- Holds down all the lenses of a stage light and hides the circuit board from view.
- Datum: lamp axis; angles from x; underside at z = 0.
- Lenses: 30 round faces, 24.6 mm across, standing 1.52 mm above z = 0, where their 26.6 mm rims end. Centres: radius 24.5 mm, four from 15°; radius 56, ten from 6°; radius 88.5, sixteen from 3.75°; each ring evenly spaced.
- Spacers with M3 threads end at z = 0: one at the centre; radius 69.5 at 20, 101, 200 and 281°; radius 101, eight from 15°.
- It lies in a round well, 221 mm across.
- Seen through the front window, it should look dark and not glare.
- About 70 °C, dry.
- One a lamp, 4,000 a year.

Thirty lenses need an even hold, and a flat plate on thirteen screws gives it without a clip for each. The openings are 25 mm: 0.2 mm of room round each lens face, with 0.8 mm of metal over its rim.

Sheet 1.52 mm thick (0.060 inch) brings the front flush with the lenses. I use 5052 aluminium, which doesn't creep under the screws at 70 °C as a plastic plate could. The disc is 219 mm across and drops into the well with 1 mm to spare.

Laser cutting suits it, since everything is a plain hole in one thickness. The narrowest web, between a screw hole and a lens opening, is 5.3 mm, so the plate stays flat when cut. A matt black coat keeps stray light down.

The part in FreeCAD (millimetres):

```python
"""Mask."""

import FreeCAD as App
import Part
from FreeCAD import Vector
from math import cos, radians, sin


def polar(r, angle):
    return r * cos(radians(angle)), r * sin(radians(angle))


def ring(r, count, start):
    return [polar(r, start + 360 * k / count) for k in range(count)]


CLEAR = {3: 3.4, 4: 4.5, 5: 5.5, 8: 8.4}  # clearance holes
ARRAY_TURN = 15
LENS_RINGS = ((24.5, 4, 0), (56, 10, -9), (88.5, 16, -11.25))  # radius, count, first angle
LENS_PLACES = [(r, ARRAY_TURN + start + 360 * k / n) for r, n, start in LENS_RINGS for k in range(n)]
STANDOFFS = [(0, 0), *ring(69.5, 2, ARRAY_TURN + 5), *ring(69.5, 2, ARRAY_TURN + 86), *ring(101, 8, ARRAY_TURN)]
MASK_T = 1.52
MASK_R = 109.5
APERTURE_D = 25


def drill(x, y, d):
    return Part.makeCylinder(d / 2, MASK_T + 2, Vector(x, y, -1))


holes = [drill(*polar(*p), APERTURE_D) for p in LENS_PLACES]
holes += [drill(x, y, CLEAR[3]) for x, y in STANDOFFS]

result = Part.makeCylinder(MASK_R, MASK_T).cut(holes)
Part.show(result)
```
